A robot arm's shoulder joint is driven on one side only. On the other side the upper arm needs a plain support, which is your part; 200 a year.

Datum: the arm's upright base axis, with z = 0 at the top of the base drive's case. The shoulder axis is level, along y, at x 20, z 40. The turning base is a plate from z 0.5 to 10. Its side face is at y 34.5, from x -16 to 16, with M3 threads at x ±10, z 6.2. The upper arm holds a 17 x 23 x 4 ball bearing between y 30 and 34. The bearing's inner ring is 19.4 mm outside, and the arm's own face is at y 34.

If the base drive gives its 36 N m peak and the joint's two sides carry it as a couple, 64 mm apart, the bearing sees 560 N fore and aft.

The support is a flat cheek on the base's side face with a journal for the bearing, milled in one piece from 6061. A separate pin would add a joint at the place where the load turns the corner.

The journal is 17.01 mm, a light press in the inner ring, and 4 mm long. At its root 560 N x 2 mm gives only about 2 MPa. A 19 mm collar, 0.5 mm high, seats the inner ring alone and keeps the cheek 0.5 mm off the moving arm.

The cheek is 3.5 mm thick, enough to sink the M3 heads. Its outline is an 18.5 mm radius round the axis with straight flanks down to a foot 32 mm long, as wide as the base's face.

The two screws are the weak point. At the full peak they see 560 x 34 / 20 = 950 N each up or down and 280 N fore and aft, about 1 kN together and more than friction holds, so they rely on their countersunk heads seating in the cones. Tumbled and anodised, with the journal masked: a 10 µm coat would bring it to about 17.02 mm, past the 17.012 mm that k6 allows and too tight for so thin a bearing.

The part in FreeCAD (millimetres):

```python
"""Shoulder idler cheek."""

import math
import FreeCAD as App
import Part
from FreeCAD import Vector

Y = Vector(0, 1, 0)
CLEAR = {3: 3.4}
SINK = 2.24  # ISO 10642 head, in diameters
JOURNAL = 0.01  # on a journal in its bearing (k6); the outer rings slide in H7 seats
LEAD_IN = 0.3
IDLER_BORE = 17
IDLER_W = 4
IDLER_COLLAR = 19
SHOULDER_X, SHOULDER_Z = 20, 40
YOKE_Z = 0.5
YOKE_T = 9.5
YOKE_TOE = 16
YOKE_SCREW_Z = 6.2
YOKE_TOP = YOKE_Z + YOKE_T
YOKE_HEEL, YOKE_SCREW_X = -16, (-10, 10)
CHEEK_IN, CHEEK_T, CHEEK_R = 34.5, 3.5, 18.5
CHEEK_OUT = CHEEK_IN + CHEEK_T
PLATE_OUT = 34


def boss(point, way, d, length, lead=0):
    """A round boss that rises along way, with a lead-in at the tip."""
    shape = Part.makeCylinder(d / 2, length - lead, point, way)
    if lead:
        tip = Part.makeCone(d / 2, d / 2 - lead, lead, point + way * (length - lead), way)
        shape = shape.fuse(tip)
    return shape


def countersunk(points, out, m, depth):
    """Cutters for countersunk screw holes in a face that looks along out."""
    d, mouth = CLEAR[m], SINK * m
    cutters = []
    for p in points:
        cutters.append(Part.makeCylinder(d / 2, depth, p, -out))
        cutters.append(Part.makeCone(mouth / 2, d / 2, (mouth - d) / 2, p, -out))
    return cutters


def lobe(centre, radius, corners, y):
    """A circle, with tangents to the first and the last of the corners, which run anticlockwise round it."""
    def touch(p, way):
        dx, dz = p[0] - centre[0], p[1] - centre[1]
        turn = math.atan2(dz, dx) + way * math.acos(radius / math.hypot(dx, dz))
        return centre[0] + radius * math.cos(turn), centre[1] + radius * math.sin(turn)
    outline = [touch(corners[0], -1), *corners, touch(corners[-1], 1)]
    points = [Vector(x, y, z) for x, z in outline]
    top = Vector(centre[0], y, centre[1] + radius)
    arc = Part.Arc(points[-1], top, points[0]).toShape()
    return Part.Face(Part.Wire(Part.makePolygon(points).Edges + [arc]))


def yoke_screws(y):
    return [Vector(x, y, YOKE_SCREW_Z) for x in YOKE_SCREW_X]


def idler_stub(centre):
    """A cheek's collar and journal for the idler bearing."""
    x, z = centre
    return [
        boss(Vector(x, CHEEK_IN, z), -Y, IDLER_COLLAR, CHEEK_IN - PLATE_OUT),
        boss(Vector(x, PLATE_OUT, z), -Y, IDLER_BORE + JOURNAL, IDLER_W, LEAD_IN),
    ]


axis = (SHOULDER_X, SHOULDER_Z)
face = lobe(axis, CHEEK_R, [(YOKE_HEEL, YOKE_TOP + 1.5), (YOKE_HEEL, YOKE_Z), (YOKE_TOE, YOKE_Z)], CHEEK_IN)
cheek = face.extrude(Y * CHEEK_T)
cheek = cheek.cut(countersunk(yoke_screws(CHEEK_OUT), Y, 3, CHEEK_T))
cheek = cheek.multiFuse(idler_stub(axis)).removeSplitter()

result = cheek
Part.show(result)
```
